Just below the right knee, a strap of webbing holds the shin back in a leg brace with a pull of up to 350 N, and the wearer cannot feel a sore forming under it, so the strap needs this part on its inner face. The strap is 38 mm wide; counted forward from the centre line of the brace's side bar, whose knee fitting reaches to 14 mm, it runs straight to 42 mm, turns 90° round the shin at 55 mm inside radius, runs flat for 12.4 mm, turns 90° again on a line leaning 4°, and 14 mm further on turns back through the 40 mm wide slot of a metal loop, whose 5.5 mm bar begins 9.5 mm after the turn. It is worn over clothing, with sweat, and 20 are needed a year.

The webbing's edges decide the width. Round a 49 mm radius, 350 N on the 38 mm strap presses with 350 / (49 × 38) = 0.19 N/mm². A pad 48 mm wide hardly lowers that, since its foam has nothing behind it where it stands 5 mm past the webbing on each side, but it keeps the webbing's edges off the skin. Skin bears such a pressure only for moments, so the shin must be looked at each time the brace comes off.

It is foam, 6 mm thick, cut flat by laser and bent warm over a form. Its outside then matches the strap's 55 mm turns and its inside is 49 mm, so it does not wrinkle when the strap is pulled tight. The second turn leans by the same 4° as the strap's.

The pad starts 10 mm before the first turn, clear of the knee fitting. It ends 2 mm after the second, 7.5 mm short of the loop's bar and 12 mm short of where the strap turns back. That makes it about 188 mm long in the flat. Pulling the strap tight draws the pad toward the loop: if foam and clothing yield by 2.2 mm round the two turns, it moves by π × 2.2 = 7 mm. The pad is wider than the loop's slot, so if it ended 7 mm after the turn, it could then jam there and leave the strap slack. As it is, 5 mm remain, and the room lasts for a yield of 12 / π = 3.8 mm. The 2 mm are there because the second turn leans: at one edge of the webbing, 19 mm from its middle, the turn ends 19 × tan 4° = 1.3 mm later, and the pad covers that too. It bares only webbing that runs straight and hardly presses. The corners are rounded to 4 mm.

The model, in build123d:

```python
"""Right shin pad."""

import math
from typing import NamedTuple
from build123d import *

WEBBING_WIDTH = 38
CALF_TAPER = 4
STRAP_BEND_AT = 42
STRAP_RADIUS = 55
STRAP_FLAT = 12.4
SHIN_PAD_THICK = 6


class Bend(NamedTuple):
    """A bend that starts at (x, y) of the flat and is crossed along heading; a positive angle folds toward +z."""
    x: float
    y: float
    heading: float
    angle: float
    radius: float
    reach: float = 400

    def frame(self):
        return Pos(self.x, self.y) * Rot(Z=self.heading)

    def k(self, t):
        return 0.38 if self.radius <= t else 0.43 if self.radius <= 3 * t else 0.5

    def allowance(self, t):
        return math.radians(abs(self.angle)) * (self.radius + self.k(t) * t)

    def axis_height(self, t):
        return t + self.radius if self.angle > 0 else -self.radius

    def turned(self, t, share):
        """Where the cut across the sheet lies, that share of the way through the bend."""
        return self.frame() * Pos(Z=self.axis_height(t)) * Rot(Y=-self.angle * share) * Pos(Z=-self.axis_height(t))

    def beyond(self, start):
        return self.frame() * Face(Wire.make_polygon([(start, -self.reach), (600, -self.reach), (600, self.reach), (start, self.reach)]))


def folded(chain, t):
    """How a row of bends carries the flat that lies beyond the last."""
    place = Location()
    for bend in chain:
        place = place * bend.turned(t, 1) * Pos(X=-bend.allowance(t)) * bend.frame().inverse()
    return place


def bent_strip(blank, bend, t):
    """The part of a blank that lies in a bend, wrapped round it."""
    steps, length = max(8, round(bend.allowance(t) / 3)), bend.allowance(t)
    lines = [bend.frame() * Edge.make_line((length * k / steps, -bend.reach), (length * k / steps, bend.reach)) for k in range(steps + 1)]
    spans = [(bend.frame().inverse() * Compound((line & blank).edges())).bounding_box() for line in lines]
    cut = lambda share, low, high, more: bend.turned(t, share) * Wire.make_polygon([(0, low, -more), (0, high, -more), (0, high, t + more), (0, low, t + more)])
    low, high = min(s.min.Y for s in spans), max(s.max.Y for s in spans)
    axis = Axis((0, 0, bend.axis_height(t)), (0, -bend.angle, 0)).located(bend.frame())
    if all(s.size.Y > high - low - 0.001 for s in spans):
        return Solid.revolve(Face(cut(0, low, high, 0)), abs(bend.angle), axis)
    band = Solid.revolve(Face(cut(0, low - 5, high + 5, 0)), abs(bend.angle), axis)
    return (band & Solid.make_loft([cut(k / steps, s.min.Y, s.max.Y, 1) for k, s in enumerate(spans)])).solid()


def formed(blank, t, chains):
    """A flat blank, t thick, with rows of bends running outward from the face that stays flat."""
    slabs = lambda flat: [Solid.extrude(f, (0, 0, t)) for f in flat.faces()]
    blank = blank.face()
    solids = slabs(blank.cut(*[chain[0].beyond(0) for chain in chains]))
    for chain in chains:
        for k, bend in enumerate(chain):
            flat = blank & bend.beyond(bend.allowance(t))
            flat = flat.cut(chain[k + 1].beyond(0)) if k + 1 < len(chain) else flat
            solids += [folded(chain[:k], t) * bent_strip(blank, bend, t), *[folded(chain[:k + 1], t) * s for s in slabs(flat)]]
    return solids[0].fuse(*solids[1:], tol=1e-4)


def shin_bends(radius, t):
    """Two quarter turns round the shin; the second leans by CALF_TAPER, as the strap's does."""
    first = Bend(-STRAP_BEND_AT, 0, 180, -90, radius, WEBBING_WIDTH)
    return [first, first._replace(x=first.x - first.allowance(t) - STRAP_FLAT, heading=180 + CALF_TAPER)]


def end_of(bend, t):
    """Where a bend that is crossed toward -x ends, on the strap's middle line."""
    return bend.x + bend.allowance(t) / math.cos(math.radians(bend.heading))


def shin_pad_flat():
    bends = shin_bends(STRAP_RADIUS - SHIN_PAD_THICK, SHIN_PAD_THICK)
    start, end = 10 - STRAP_BEND_AT, end_of(bends[1], SHIN_PAD_THICK) - 2  # covers the leaning turn, and leaves 12 for the strap to draw it toward the loop
    with BuildSketch() as blank, Locations((end, 0)):
        RectangleRounded(start - end, WEBBING_WIDTH + 10, 4, align=(Align.MIN, Align.CENTER))
    return blank.sketch, SHIN_PAD_THICK, [bends]


def make_left_shin_pad():
    with BuildPart() as pad:
        add(formed(*shin_pad_flat()))
    return pad.part


piece = make_left_shin_pad()

with BuildPart() as mirrored:
    add(piece)
    mirror(about=Plane.YZ, mode=Mode.REPLACE)

result = mirrored.part
```
